Each air slide has two of these, so 3,000 a year. They slide through the frame and carry the tool plate. Datum: the end that enters the plate; mm.
- Plate: a 9.53 pilot takes the first 2.8. A #10-32 screw enters 8.0 from that end.
- Two linear ball bearings, 43.8 between centres. They need a diameter of 9.500 to 9.512 and a surface that balls will not dent.
- Stop collar, 9.5 wide, clamped from 110.5 and movable forward. It stops the slide with about 1,270 N along the shaft.
- The other end is fed through both bearings at assembly and must not catch the balls.
- Length limit 145.
- Side load 62.5 N, acting up to 57.4 ahead of the front bearing's centre. Travel 25.4, five million double strokes.

Balls running on the shaft call for a hard, ground surface, and the plate's screw calls for metal that can be tapped. Induction-hardened shafting gives both: a hard skin and a soft core. It is sold ground to the diameter needed, so it is only sawn, faced, chamfered and tapped.

The worst bending is at the front bearing: 62.5 × 57.4 = 3,590 N·mm. With a section modulus of 84 mm³ that is 43 MPa, low for this steel.

The shaft is 128.3 mm long. The collar ends at 120 mm, so it grips over its full width with 8 mm of shaft behind it.

The #10-32 thread is 10 mm deep for the screw's 8 mm. The tail has a 0.8 mm chamfer that leads it past the bearings' balls; the plate end has 0.4 mm to enter its pilot.

The model, in FreeCAD:

```python
"""Guide shaft. The tapped end is at z = 0, and the tail points to -z."""

import FreeCAD as App
import Part
from FreeCAD import Vector

INCH = 25.4
STROKE = 1 * INCH
EDGE = 0.4  # chamfer on corners
MOUTH = 0.3  # chamfer at the mouths of small holes
UNF_10 = (4.8, 4.05)  # 10-32: d, drill
TAP_ROOM = 2.4  # drilled depth beyond a blind thread
PLATE_T = 1 / 2 * INCH
PILOT_DEPTH = 2.8
OVERALL_L = 4.44 * INCH + STROKE  # tool face to the shafts' tails
SHAFT_D, SHAFT_L = 9.5, OVERALL_L - PLATE_T + PILOT_DEPTH
SHAFT_THREAD_L, SHAFT_TAIL_CHAMFER = 10, 0.8


def hole(shape, d, depth, mouth=MOUTH):
    """A hole with a chamfered mouth, down from the origin."""
    shape = shape.cut(Part.makeCylinder(d / 2, depth, Vector(0, 0, -depth)))
    if mouth:
        shape = shape.cut(Part.makeCone(d / 2, d / 2 + mouth, mouth, Vector(0, 0, -mouth)))
    return shape


def tapped_hole(shape, thread, length):
    d, drill = thread
    shape = hole(shape, d, length)
    return hole(shape, drill, length + TAP_ROOM, mouth=0)


shaft = Part.makeCylinder(SHAFT_D / 2, SHAFT_L, Vector(0, 0, -SHAFT_L))
tail = [e for e in shaft.Edges if e.CenterOfMass.z < -SHAFT_L + 0.01]
shaft = shaft.makeChamfer(SHAFT_TAIL_CHAMFER, tail)
top = [e for e in shaft.Edges if e.CenterOfMass.z > -0.01]
shaft = shaft.makeChamfer(EDGE, top)
shaft = tapped_hole(shaft, UNF_10, SHAFT_THREAD_L)

result = shaft.removeSplitter()
Part.show(result)
```
